- Holds a robot's chest cover in front of its shoulder beam. The cover rises 116 above the screws that hold it.
- Datum: the column's axis, at the beam's underside. x is sideways, forward and up as stated, in mm.
- The beam has M4 threads from below at x ±60, 22 forward; its front edge is 36 forward.
- The cover's inner face is upright, 75.5 forward. Its two 4.5 holes are at x ±109, 16 up. Its M4 screws go in from the front, with no access behind once it is on.
- Keep clear of the column, 50 across, and of two 28 cable holes in the beam at x ±68, 6 behind the axis.
- A visitor's push can put 100 N rearward on one cover screw.
- Two a year, indoors.

One bent sheet bridges the step from the beam's underside to the cover. It is 2 mm 5052, laser cut and folded once, with a front flange 236 mm wide and 27 mm high that lies flat against the cover.

Each cover screw needs a captive thread, so the flange has 5.4 mm holes for pressed-in M4 nuts. Two tabs reach back under the beam to its M4 threads. They end 12 mm forward of the axis, 4 mm short of the cable holes. Between them the sheet is cut back to 46 mm, 21 mm clear of the column.

The push acts 17 mm above the sheet: 100 x 17 = 1,700 N mm. At the beam's edge each tab is about 37 mm wide, which gives 69 MPa, so 2 mm needs no ribs.

CAD program (FreeCAD, mm):

```python
"""Chest carrier. Its origin is on the column's axis at the sheet's underside, 2 below the beam's; y points to the rear."""

import math

import FreeCAD as App
import Part
from FreeCAD import Vector

COLUMN_Y = 243
BEAM_Z = 1048
BEAM_T = 12
CHEST_T = 1.5
CHEST_Y = 166
CHEST_SCREW, CARRIER_T, CARRIER_SCREWS = (109, 1052), 2, (60, -22)
CLEAR = {2: 2.4, 2.5: 2.9, 3: 3.4, 4: 4.5, 5: 5.5, 6: 6.6, 8: 9}
CLINCH_SHANK = 5.4
Y = Vector(0, 1, 0)
Z = Vector(0, 0, 1)


def corner(before, point, after, radius):
    """The arc that rounds the corner at point."""
    a = (before - point).normalize()
    b = (after - point).normalize()
    half = a.getAngle(b) / 2
    inward = (a + b).normalize()
    reach = radius / math.tan(half)
    middle = point + inward * (radius / math.sin(half) - radius)
    return Part.Arc(point + a * reach, middle, point + b * reach).toShape()


def outline(*points):
    """A polygon; a third number is that corner's radius."""
    corners = [Vector(p[0], p[1], 0) for p in points]
    edges = []
    start = end = None
    for i, p in enumerate(points):
        first = last = corners[i]
        arc = None
        if len(p) > 2:
            arc = corner(corners[i - 1], corners[i], corners[(i + 1) % len(corners)], p[2])
            first, last = arc.valueAt(arc.FirstParameter), arc.valueAt(arc.LastParameter)
        if end is None:
            start = first
        else:
            edges.append(Part.LineSegment(end, first).toShape())
        if arc:
            edges.append(arc)
        end = last
    edges.append(Part.LineSegment(end, start).toShape())
    return Part.Face(Part.Wire(edges))


def bore(part, points, along, d, depth):
    for p in points:
        part = part.cut(Part.makeCylinder(d / 2, depth, Vector(*p), along))
    return part


CARRIER_Z = BEAM_Z - BEAM_T - CARRIER_T
CARRIER_FRONT, CARRIER_HIGH, CARRIER_W = CHEST_Y + CHEST_T - COLUMN_Y, CHEST_SCREW[1] - CARRIER_Z + 9, CHEST_SCREW[0] + 9


def carrier_plan(front):
    half = [(CARRIER_W, front), (CARRIER_W, -48, 4), (CARRIER_SCREWS[0] + 14, -40, 8), (CARRIER_SCREWS[0] + 10, -12, 4), (CARRIER_SCREWS[0] - 10, -12, 4), (30, -46, 8)]
    return outline(*half, *[(-p[0], *p[1:]) for p in half[::-1]])


t, y = CARRIER_T, CARRIER_FRONT
carrier = carrier_plan(y + 2 * t + 1).extrude(Z * t)

profile = outline((y + 2 * t + 1, 0), (y + 2 * t + 1, t), (y + t, t, t), (y + t, CARRIER_HIGH), (y, CARRIER_HIGH), (y, 0, 2 * t))
profile.Placement = App.Placement(Vector(-CARRIER_W, 0, 0), App.Rotation(Vector(1, 1, 1), 120))
carrier = carrier.fuse(profile.extrude(Vector(2 * CARRIER_W, 0, 0))).removeSplitter()

carrier = bore(carrier, [(s * CARRIER_SCREWS[0], CARRIER_SCREWS[1], 0) for s in (-1, 1)], Z, CLEAR[4], t)
carrier = bore(carrier, [(s * CHEST_SCREW[0], y, CHEST_SCREW[1] - CARRIER_Z) for s in (-1, 1)], Y, CLINCH_SHANK, t)

result = carrier
Part.show(result)
```
